Each fork of a stacker is a bent channel with two stiffening ribs inside. Near the heel there is a gap between rib and fork top, and this piece must close it so that both bend as one. Datum: x = 0 at the fork heel, forks toward negative x; y from the fork's middle; z = 0 at the fork's top face.
- The fork's top is 6 thick. Its inside bend begins at y = 76.
- The rib spans y = 64 to 84, with its upper edge at z = -15.
- At x = 8 the rib turns upward; that inside corner has a radius of 8.
- Each fork carries 6.9 kN at x = -600; the load is repeated at every lift.
- Fork and rib are structural steel S355.
- 480 a year.

At the heel the fork sees 6.9 kN x 0.6 m = 4.1 kNm, and the shear between its top and ribs comes to about 70 N per millimetre on each side. A solid strip in the gap carries that directly.

The gap sets the height: 9 mm, from the rib's edge to the underside of the top. The width is 12 mm, not the rib's full 20, because the fork's inside bend takes up the outer 8 mm and a wider strip would not seat.

The length is my choice. From the rib's upturn at x = 8 it runs to x = -200, where the bending moment has fallen by a third. The strip's lower rear corner is rounded to 8 mm to nest in the rib's corner.

It is S355 like the fork and the rib, so it welds readily to both, and is laser-cut from 12 mm plate so that the round corner comes with the outline.

The part in CadQuery (millimetres):

```python
"""Rib strip. x = 0 at the fork heel; y = 0 in the strip's own middle, 70 to either side of the fork's middle; z = 290 at the fork's top face."""

import cadquery as cq

PLATE_T = 8
FORK_Z = 290
FORK_H = 55
FORK_T = 6
FORK_R = 8
RIB_T = 20
RIB_H = 40
RIB_STRIP_T, RIB_STRIP_L, RIB_ROOT_R = RIB_T - FORK_R, 200, 8  # at the heel a strip joins each rib to the top, beside the bend; weld toes ground


def make_rib_strip():
    low, top = FORK_Z - FORK_H + RIB_H, FORK_Z - FORK_T
    return (
        cq.Workplane("XY", origin=(-RIB_STRIP_L, 0, low))
        .box(RIB_STRIP_L + PLATE_T, RIB_STRIP_T, top - low, centered=(False, True, False))
        .edges("|Y and >X and <Z")
        .fillet(RIB_ROOT_R)
    )


result = make_rib_strip()
```
